If the clean-water tank of a cleaning robot is overfilled, the surplus must run to the floor without wetting the electrics below. With the underside of the HDPE tank as zero, its floor is 4 mm thick, the inside of its roof lies at 230 mm, and the water must be able to stand at least 215 mm high; under it, three steel plates with 32 mm holes on one upright axis lie with their undersides at -9, -179 and -229 mm. Below them the axis meets the aluminium hood over the roller brushes, whose top is there at -252.5 mm. Beside it a valley runs along the hood, with its floor at -260 mm and a plate across its near end up to -256 mm; the brushes' motor hangs over its far end, down to -259 mm. Water comes in through a line of 4 mm bore or, by hand, through a 36 mm filler neck with its mouth at 250 mm, the joint at the tank's floor must stay tight, and the yearly need is 1,000.

A straight pipe through the tank's floor does nearly the whole job: its upper rim sets the highest level, and its lower end carries the water past every plate. No valve or float can stick.

The pipe is HDPE like the tank, so it can be welded to the floor, which glue would not hold. It is sawn from tube extruded to order, 28 mm across with 2 mm walls, as stock HDPE pipe comes in 25 and 32 mm. That leaves 2 mm all round in the 32 mm holes, for the tank's scatter. The 24 mm bore has 36 times the area of the 4 mm filling line. By hand, water can come faster: when it stands at the neck's mouth, 26 mm over the pipe's rim, the pipe takes about 10 litres a minute (0.5 x 452 mm² x 0.71 m/s). A faster pour runs over at the neck, where whoever pours sees it.

The rim stands at 224 mm. That is above the level the tank needs, and 6 mm under the roof, so that water can run in over the whole rim. The lower end is at -235 mm, 6 mm below the lowest plate, and drips fall free of the steel. The length is 459 mm, with two square cuts and nothing else to make.

By itself, the pipe does not keep the electrics dry. The water falls 17.5 mm on to the hood, where it can stand 4 mm deep in the valley and 3 mm up the motor. A dam is therefore asked of the hood's designer: a rubber strip glued across its whole top from front to rear, 32 mm from the pipe's axis toward the motor, with its upper edge at -245 mm. The strip holds standing water, but stands only 7.5 mm over the hood's top, and water that has fallen 477 mm from the pipe's rim can land at up to 3 m/s and shoot over it. So the lowest plate's designer is asked for a flap of soft rubber, 2 mm thick, that hangs under that plate, 24 mm from the pipe's axis on the same side and as long as the strip, with its lower edge cut to touch the hood all along. The water then runs off on the pipe's side of the strip, to the floor. For work the hood sinks 27 mm, away from the flap, so the tank must be filled with the hood raised. Whether the motor stays dry at 10 litres a minute is still to be tried on the first robot.

The model below holds only the pipe, which needs no change for them; the strip belongs to the hood, and the flap to the lowest plate. Until both are fitted, an overfill can still wet the motor.

The part in OpenSCAD (millimetres):

```openscad
// Overflow pipe. It leads an overfill down through the frame's three plates.
//
// z = 0 is the floor under the robot; the tank's underside lies at z = 400.

$fn = 96;

OVERFLOW_Z = [165, 624];
PIPE_D = 28;
PIPE_WALL = 2;

eps = 0.01;

module tank_pipe(low, high) {
    sleeve(PIPE_D - 2 * PIPE_WALL, PIPE_D, low, high);
}

module sleeve(bore, d, z0, z1) {
    translate([0, 0, z0])
        difference() {
            cylinder(d = d, h = z1 - z0);
            translate([0, 0, -eps])
                cylinder(d = bore, h = z1 - z0 + 2 * eps);
        }
}

tank_pipe(OVERFLOW_Z[0], OVERFLOW_Z[1]);
```
